Design the lid of a mains-powered steel box at the back of a rack console. It keeps fingers out, and must come off for service.

Datum: centre plane x = 0, front of the rack ears y = 0, underside of the unit z = 0. The box spans y 474 to 689. Its side rims have upper faces at z = 42, with M3 nuts at x ±184, y 521.5 and 641.5. The front and rear walls end at z = 42 too. Other sheets begin at x = ±189.2 on both sides. Nothing may stand above z = 43.5, as the next rack unit is there.

The box's rear wall is thin, has its inner face at y = 687.8, and is pushed whenever a plug goes in. It has 3.4 mm holes at x −125 and 40, z 36.3, for screws from behind. A mains inlet with its nuts fills x −184 to −136 inside that wall, up to z = 38.5.

An earth lead with an M4 ring reaches x −155, y 540 from below. We build 3,000 a year, for dry rooms.

This is a flat sheet with one fold: 1.21 DC01 steel, punched, bent and powder-coated. On the rims at z = 42 its top comes to 43.2. Four M3 screws with undercut countersunk heads, 5.2 mm across and 0.9 mm high, keep that face flush. Standard countersunk heads would stand about 0.5 mm proud, past the limit of 43.5.

The rear wall needs support at its upper edge, so I fold a 12 mm apron down inside it. Two clinched nuts in the apron take the screws from outside and tie wall and cover together. The apron starts at x = −135, because further left it would run into the inlet. There the sheet stays flat and reaches back over the wall's top edge.

The sides end at x = ±188.8, a 0.4 mm seam to the next sheets. A 4 mm hole at (−155, 540) takes a pressed earth stud, so that the cover is bonded by its own lead and doesn't rely on painted joints. The stud's thread and the land round it are masked before coating, so that the earth joint is bare metal.

The model, in OpenSCAD:

```openscad
// Box cover.

$fn = 96;

T = 1.21;
BEND_R = 0.8;
K = T + BEND_R;
M3_CLEAR = 3.4;
CLINCH_D = 4.2;
SINK_D = 5.2;
HEIGHT = 43.2;
BOX_Y = [474, 689];
BOX_MID = (BOX_Y[0] + BOX_Y[1]) / 2;
SEAM_X = 189;
SIDES = [-1, 1];
COVER_SCREWS = [for (s = SIDES, e = SIDES) [s * (SEAM_X - 5), BOX_MID + e * 60]];
// the cover's flange backs the rear wall
APRON_X = -135;
APRON_H = 12;
APRON_SCREWS = [for (x = [-125, 40]) [x, 36.3]];
COVER_EARTH_AT = [-155, 540];

x = SEAM_X - 0.2;
rear = BOX_Y[1] - T;
// the bend's centre
bend_y = rear - K;
bend_z = HEIGHT - K;

eps = 0.01;

function arc(r, from, to, steps = $fn / 4) = [
    for (i = [0 : steps])
        let (a = from + (to - from) * i / steps)
        [bend_y + r * cos(a), bend_z + r * sin(a)]
];

module sheet() {
    translate([0, 0, HEIGHT - T])
        linear_extrude(T)
            polygon([
                [-x, BOX_Y[0]],
                [x, BOX_Y[0]],
                [x, bend_y],
                [APRON_X - 2, bend_y],
                [APRON_X - 2, BOX_Y[1]],
                [-x, BOX_Y[1]],
            ]);
}

// A square bend and its leg
module apron() {
    translate([APRON_X, 0, 0])
        rotate([90, 0, 90])
            linear_extrude(x - APRON_X)
                polygon(concat(
                    [[bend_y - eps, HEIGHT]],
                    arc(K, 90, 0),
                    [[rear, HEIGHT - APRON_H], [rear - T, HEIGHT - APRON_H]],
                    arc(BEND_R, 0, 90),
                    [[bend_y - eps, HEIGHT - T]]
                ));
}

module hole(d) {
    translate([0, 0, HEIGHT - T - eps])
        cylinder(d = d, h = T + 2 * eps);
}

module csk_hole(d, sink_d) {
    hole(d);
    // 90 degree countersink
    translate([0, 0, HEIGHT - sink_d / 2])
        cylinder(r1 = 0, r2 = sink_d / 2 + eps, h = sink_d / 2 + eps);
}

module cover() {
    difference() {
        union() {
            sheet();
            apron();
        }

        for (p = COVER_SCREWS)
            translate(p) csk_hole(M3_CLEAR, SINK_D);

        translate(COVER_EARTH_AT) hole(4);

        for (p = APRON_SCREWS)
            translate([p[0], rear + eps, p[1]])
                rotate([90, 0, 0])
                    cylinder(d = CLINCH_D, h = T + 2 * eps);
    }
}

cover();
```
